- Keeps spilled drinks out of the rear service hatch of a restaurant robot.
- Panel outside: 300 x 250 mm, 2 mm aluminium, corners of 7 mm.
- Shell inside: painted plastic, flat, with an opening of about 269 x 220 mm on the same centre. The battery passes through it.
- Eight M4 screws join the two, at (±143, ±118), (±143, 0) and (0, ±118) from the centre. Each passes a spacer, 8 mm across and 2 mm thick, that sets the gap.
- The panel leans 9° and is opened for every battery change.
- Quantity: 200 a year.

Spacers fix the gap at 2 mm, so the seal must be thicker than that and soft. I use 3 mm closed-cell foam, which the screws press to two thirds of its thickness; open cells would let a drink soak through. It takes up unevenness in the formed shell, and the spacers keep a technician from crushing it.

The outline follows the panel, 300 x 250 mm. The opening is 272 x 222 mm, about 1 mm clear of the shell's edge all round, so the battery doesn't catch the foam. That leaves a rim 14 mm wide. The eight holes are 8 mm, to hold the spacers in place while the panel goes on, and each still has 3 mm of foam on both sides. The shell stands only 9° off upright there, so with the panel off, plain foam would slide down and take the spacers with it. The sheet therefore has a self-adhesive back, which goes against the shell, on clean and hardened paint.

It is cut in one piece from sheet, with no joint to leak. At 200 a year a cutting program does, without a die.

The part in CadQuery (millimetres):

```python
"""Hatch gasket."""

import cadquery as cq

HATCH_SIZE = (300, 250)
PANEL_EDGE = 7
HATCH_SCREWS = [
    (x * (HATCH_SIZE[0] / 2 - PANEL_EDGE), y * (HATCH_SIZE[1] / 2 - PANEL_EDGE))
    for x in (-1, 0, 1)
    for y in (-1, 0, 1)
    if x or y
]
WINDOW_R = 6

GASKET_T = 3  # closed-cell foam; its self-adhesive back, at z = 0, goes against the shell
M4_SPACER = (8, 4.3, 2)  # one at each screw stops the foam at two thirds of its thickness
screw_hole = M4_SPACER[0]

window = (
    cq.Workplane("XY")
    .rect(*(v - 4 * PANEL_EDGE for v in HATCH_SIZE))
    .extrude(GASKET_T)
    .edges("|Z")
    .fillet(WINDOW_R)
)

rim = (
    cq.Workplane("XY")
    .rect(*HATCH_SIZE)
    .extrude(GASKET_T)
    .edges("|Z")
    .fillet(PANEL_EDGE)
    .cut(window)
    .faces(">Z")
    .workplane(origin=(0, 0, 0))
    .pushPoints(HATCH_SCREWS)
    .hole(screw_hole)
)

result = rim
```
